Each flank of an indoor robot has a glowing pod, and this is its lit upper cover, with LEDs behind it and children's hands on it, pressing with up to 30 N. Measured from the pod's centre on the panel's flat face, y up along the pod, the panel is 3 mm thick, with 3.4 mm holes at (0, 59), (-52, -42) and (52, -42) and a light opening 84 x 124 centred at (0, -22); a sound slot rings the top, its inner edge at radius 75, and a separate gold piece begins below an arc of radius 84 centred at (0, -34). We need 3,000 a year.

The cover has to spread light and survive hands, so it is moulded in opal polycarbonate. It is drawn straight off the panel, which suits a domed shape with no undercut.

It is 148 mm wide, reaches 73 mm up, and rises 26 mm. Its edge stays inside the sound slot, by about 0.2 mm at the closest. Below, it ends on the arc, 118 mm under the centre, and that edge has 1° of draft.

The wall is 2.5 mm at the crown, about 3 mm at the foot and about 2.1 mm at the middle of the lower edge, so the light stays fairly even. Three bosses, 6.4 mm across at the tip, stand on the panel at its holes. They take 2.9 mm thread-forming screws from behind, so no screw shows from outside.

The model, in build123d:

```python
"""Pod dome."""

import math
from functools import cache
from build123d import *

THIN_WALL = 2.5
DRAFT = 1
PILOTS = {2.9: 2.4, 3.5: 2.9}  # at the mouth, for thread-forming screws
TORSO_MID = 300  # an oval's middle unless another is given; the pod's is 0
POD_HALF, POD_UP, POD_DOWN, POD_RISE = 74, 73, 147, 26
CRESCENT_R, CRESCENT_TOP = 84, 118  # the seam's arc, and how far its lowest point lies under the pod's centre
DOME_BOSSES = [(0, 59), (-52, -42), (52, -42)]


def tan(angle):
    return math.tan(math.radians(angle))


def polar(r, angle):
    return r * math.cos(math.radians(angle)), r * math.sin(math.radians(angle))


def frustum(plane, d, length, draft=DRAFT):
    """A cone that starts d across on the plane and widens along its normal."""
    return Solid.make_cone(d / 2, d / 2 + length * tan(draft), length, plane)


def boss(plane, screw, length):
    """A screw boss, from its tip on the plane to its root."""
    return frustum(plane, 2.2 * screw, length, 0.6)


def pilot(plane, screw, depth):
    return frustum(plane, PILOTS[screw], depth, -0.6)


def reach(room, plane):
    """How far it is from the plane's origin to the wall of a room."""
    hits = room.find_intersection_points(Axis(plane.origin, plane.z_dir))
    return min(d for point, _ in hits if (d := (point - plane.origin).dot(plane.z_dir)) > 0.5)


def oval(y, front, back, low, high, upper, lower, mid=TORSO_MID, lean=tan(DRAFT)):
    """A full oval in the plane at y, as a front and a back curve. Fullness 2 is an ellipse; lean is the draft at x = 0."""
    halves = []
    for depth in (-front, back):
        points = []
        for k in range(17):
            s, c = math.sin(k * math.pi / 16), math.cos(k * math.pi / 16)
            n, height = (upper, high - mid) if c > 0 else (lower, mid - low)
            full = (abs(s) ** n + abs(c) ** n) ** (1 / n)
            points.append(Vector(depth * s / full, y, mid + (height - lean * abs(depth) * s / full) * c / full))
        ways = [Vector(way * depth, 0, -lean * abs(depth)) * (math.pi / 16) for way in (1, -1)]
        halves.append(Edge.make_spline(points, ways, parameters=list(range(17)), scale=False))
    return Wire(halves)


def plan_oval(z, half, down, up, upper, lower, lean=0):
    """The same oval, lying flat at the height z."""
    return oval(z, half, half, -up, down, lower, upper, 0, lean).rotate(Axis.X, 90)


@cache
def pod_body(inset=0):
    """The egg-shaped pod, rising along z from its seat; with an inset, the room inside it."""
    sections = []
    for angle in (8, 20, 31, 41, 50, 58, 66, 73, 80, 87):
        share, rise = polar(1, angle)
        rise = (rise - math.sin(math.radians(8))) / (1 - math.sin(math.radians(8)))
        half, down, up = ((size - inset * 1.2) * share / math.cos(math.radians(8)) for size in (POD_HALF, POD_DOWN, POD_UP))
        sections.append(plan_oval(rise * (POD_RISE - inset * 0.8) - inset * 0.2, half, down, up, 2.1, 2.15))
    return Solid.make_loft(sections)


def dome_reach(grow, draft):
    """All of the pod that lies above its seam with the gold piece."""
    with BuildPart() as region:
        add(frustum(Plane((0, CRESCENT_R - CRESCENT_TOP, -1)), 2 * (CRESCENT_R + grow), 30, draft))
        with Locations((0, 20, 0)):
            Box(200, 160, 80)
    return region.part


def pod_shell(spots):
    bosses = [Plane((*p, 0)) for p in spots]
    room = pod_body(THIN_WALL)
    with BuildPart() as shell:
        add(pod_body())
        add(room.cut(*[boss(b, 2.9, 30) for b in bosses]), mode=Mode.SUBTRACT)
        add([pilot(b, 2.9, reach(room, b) - 0.5) for b in bosses], mode=Mode.SUBTRACT)
    return shell.part


with BuildPart() as dome:
    add(pod_shell(DOME_BOSSES))
    add(dome_reach(0, -DRAFT), mode=Mode.INTERSECT)

result = dome.part
```
